The film former of a sachet machine hangs on three studs that stand out from the front panel. We need the plate that ties it to them, and that lets the fitter square and tilt it.

The datum is midway between two M8 studs, which are 92 mm apart at one height. An M5 stud is 50 mm below the middle. The plate's rear face stands 8 mm in front of the panel.

On its front it carries two things. A 5 mm thick gusset stands upright in the middle, from 8 mm above to 67 mm below the datum, with a notch 16 mm high and 18 mm deep round the M5 stud and its nut. The two legs of a sheet collar arrive 23 to 29 mm either side of the middle, from 14 mm below the datum upward.

Both edges of the film come down in front of the plate. They are 2 mm from its front face at 10 mm above the datum and 8 mm away at 48 mm below, and higher up they cross its plane. The film pulls down with up to 78 N, 56 mm in front. Wiped daily; 300 a year.

I use a T of 3 mm 304, cut by laser and polished with the rest of the former.

The crossbar is 116 mm wide and has 9 mm holes for the M8 studs. With nuts on both sides of the plate, the fitter turns the former square, and the M5 stud in its 5.5 mm hole sets the tilt. The film's pull loads that lower stud with 78 x 56 / 50 = 87 N.

The crossbar's top is only 10 mm above the studs, because the film's edges are 2 mm away there and would rub on anything higher. It reaches down 14 mm, which gives each collar leg a 24 mm seam to be welded along.

The stem narrows from 32 to 18 mm and ends 69 mm below the studs, just past the gusset's foot. The gusset stands on it as a rib above and below its notch, so 3 mm sheet is stiff enough against the pull. Across the notch the sheet alone spans 16 mm: the stud's 87 N bends it with 87 x 16 / 4 = 348 N mm, which is 13 N/mm2 in the 17 mm that the hole leaves.

CAD program (CadQuery, mm):

```python
"""Former bracket. Its rear face is z = 0 and y is up; both edges of the film pass in front of it."""

import cadquery as cq

NEAR, FAR = -1, 1  # left and right, seen from the front
SIDES = (NEAR, FAR)
CLEAR = {3: 3.4, 4: 4.5, 5: 5.5, 6: 6.6, 8: 9, 10: 11}
FORMER_BRACKET_T = 3
FORMER_STUD_Y = 46
FORMER_STUD_Z = 716
TILT_STUD_Z = 666
KEEL_Z = (649, 724)

drop = TILT_STUD_Z - FORMER_STUD_Z
half = [(FORMER_STUD_Y + 12, 10), (FORMER_STUD_Y + 12, -14), (16, -14), (9, KEEL_Z[0] - FORMER_STUD_Z - 2)]
bracket = (
    cq.Workplane("XY")
    .polyline(half + [(-u, v) for u, v in reversed(half)])
    .close()
    .extrude(FORMER_BRACKET_T)
    .edges("|Z")
    .fillet(3)
    .faces(">Z")
    .workplane(origin=(0, 0, 0))
    .pushPoints([(s * FORMER_STUD_Y, 0) for s in SIDES])
    .hole(CLEAR[8])
    .faces(">Z")
    .workplane(origin=(0, 0, 0))
    .pushPoints([(0, drop)])
    .hole(CLEAR[5])
)

result = bracket
```
